Behind each revolving cover of a disinfection robot two UV-C tubes are mounted. This part holds them, throws their light outward and joins the frame's two end plates. Datum: the turning axis at mid-height; x across, y toward the cover, z up.
- End plates: inner faces 623.5 apart, M4 at (±30, -21).
- Tubes: 26 mm diameter, 437 long, centres at x = ±28, y = -31. Their holders stand 23 below the tube's centre, each with a 2.9 tapping screw 8 inside the tube's end and a 5.8 peg 8.5 outside it.
- An M16 presence sensor looks out above the tubes' upper ends at x = 0, z = 274.
- Everything turns in an opening and must stay within 78 of the axis.
- A hand on the cover presses with 50 N at z = 105 or -105.
- Constant UV-C; 1,200 a year.

Bright aluminium reflects UV-C well and does not age in it, so the carrier itself can be the mirror. I use 1.5 mm sheet, laser cut and bent.

The holders fix the flat face at y = -8. It is 100 mm wide. Beyond it two wings bend about 23° toward the tubes; they turn side light outward and stiffen the sheet. Their tips lie 76 mm from the axis, inside the 78 allowed.

With the wings the section has a modulus of about 215 mm³. A 50 N push at one point makes 6.9 N·m, or some 32 MPa, far below yield.

At each end an 88 mm wide tab folds toward the tubes and takes two M4 screws. The winged part stops 6 mm short of each end plate, which leaves room for that fold.

CAD program (build123d, mm):

```python
"""Reflector."""

import math
from build123d import *

PANEL_PLAY = 0.5
CHASSIS_Z = 100
CHASSIS_T = 5
PILLAR_L = 145
DECK_T = 3
PLATE_T = 6
POST_L = 655
TUBE_L = 437
HOLDER_SCREW = 8
HOLDER_PEG = 8.5
BRIGHT_T = 1.5  # the reflector's sheet
END_PLATE_T = 6
FLAP_PLAY = 1.5  # up and down; its weight keeps the flap on the lower bush
PIVOT_FLANGE_T = 8
BUSH_LIP = 1
MIRROR_Y, MIRROR_HALF, MIRROR_TIP, MIRROR_TAB, MIRROR_SCREW, TUBE_X = -8, 50, (74, -18), (88, 22), (30, -21), 28
PRESENCE_Z = 1005
PRESENCE_D = 16
CHASSIS_TOP = CHASSIS_Z + CHASSIS_T
DECK_Z = CHASSIS_TOP + PILLAR_L
DECK_TOP = DECK_Z + DECK_T
LOWER_Z = DECK_TOP + PILLAR_L
LOWER_TOP = LOWER_Z + PLATE_T
UPPER_Z = LOWER_TOP + POST_L
FLAP_LOW = LOWER_TOP + BUSH_LIP + PIVOT_FLANGE_T
FLAP_HIGH = UPPER_Z - BUSH_LIP - PIVOT_FLANGE_T - FLAP_PLAY
FLAP_MID = (FLAP_LOW + FLAP_HIGH) / 2
MIRROR_H = FLAP_HIGH - FLAP_LOW - 2 * END_PLATE_T
UP = (0, 0, 1)
FRONT = (0, 1, 0)
BACK = (0, -1, 0)
RIGHT = (1, 0, 0)
LEFT = (-1, 0, 0)
CLEAR = {3: 3.4, 4: 4.5, 5: 5.5, 6: 6.6, 8: 9}  # ISO 273, medium
PILOT = {2.9: 2.3, 3.5: 2.8}  # for tapping screws


def pair(x, y):
    return [(x, y), (-x, y)]


def seat(x, y, z, way=UP):
    """A place whose z points that way."""
    return Location(Plane((x, y, z), FRONT if way in (RIGHT, LEFT) else RIGHT, way))


def outline(*corners):
    """A face from its corners (x, y), or (x, y, radius) where they are round."""
    with BuildSketch() as sketch:
        with BuildLine():
            Polyline(*[corner[:2] for corner in corners], close=True)
        make_face()
        for x, y, radius in (corner for corner in corners if len(corner) > 2):
            fillet(sketch.vertices().sort_by_distance((x, y, 0))[0], radius)
    return sketch.sketch


def both_sides(*corners):
    """The corners and their mirror image in x."""
    return [*corners, *[(-corner[0], *corner[1:]) for corner in corners[::-1]]]


def strip(points, thickness):
    """The section of bent sheet that lies left of these points, bent at a radius of one thickness."""
    path = [Vector(*point) for point in points]
    normals = [Vector(a.Y - b.Y, b.X - a.X).normalized() for a, b in zip(path, path[1:])]
    near, far = [], []
    for k, point in enumerate(path):
        n, m = normals[max(k - 1, 0)], normals[min(k, len(normals) - 1)]
        other, turn = point + (n + m) * (thickness / (1 + n.dot(m))), n.cross(m).Z
        radii = [] if abs(turn) < 1e-6 else [2 * thickness, thickness] if turn > 0 else [thickness, 2 * thickness]
        near.append((point.X, point.Y, *radii[:1]))
        far.append((other.X, other.Y, *radii[1:]))
    return outline(*near, *far[::-1])


def holes(diameter, places, depth=None):
    """Holes in the part being built: through along z at spots (x, y), or that far each way from places."""
    with Locations(*places):
        Hole(diameter / 2, depth)


TUBE_ENDS = (TUBE_L / 2, -TUBE_L / 2)
MIRROR_PILOTS = [seat(x, MIRROR_Y, end - math.copysign(HOLDER_SCREW, end), BACK) for x, _ in pair(TUBE_X, 0) for end in TUBE_ENDS]
MIRROR_PEGS = [seat(x, MIRROR_Y, end + math.copysign(HOLDER_PEG, end), BACK) for x, _ in pair(TUBE_X, 0) for end in TUBE_ENDS]

back, half = MIRROR_Y - MIRROR_TAB[1], MIRROR_H / 2
with BuildPart() as reflector:
    with BuildSketch():
        add(strip(both_sides(MIRROR_TIP, (MIRROR_HALF, MIRROR_Y))[::-1], BRIGHT_T))
    extrude(amount=half - 4 * BRIGHT_T, both=True)
    with BuildSketch(Plane.YZ):
        add(strip([(back, -half), (MIRROR_Y + BRIGHT_T, -half), (MIRROR_Y + BRIGHT_T, half), (back, half)], BRIGHT_T))
    extrude(amount=MIRROR_TAB[0] / 2, both=True)
    holes(CLEAR[4], [(x, y, z) for x, y in pair(*MIRROR_SCREW) for z in (half, -half)], 2 * BRIGHT_T)
    holes(PILOT[2.9], MIRROR_PILOTS, 2 * BRIGHT_T)
    holes(6, MIRROR_PEGS, 2 * BRIGHT_T)
    holes(PRESENCE_D + PANEL_PLAY, [seat(0, MIRROR_Y, PRESENCE_Z - FLAP_MID, BACK)], 2 * BRIGHT_T)

result = reflector.part
```
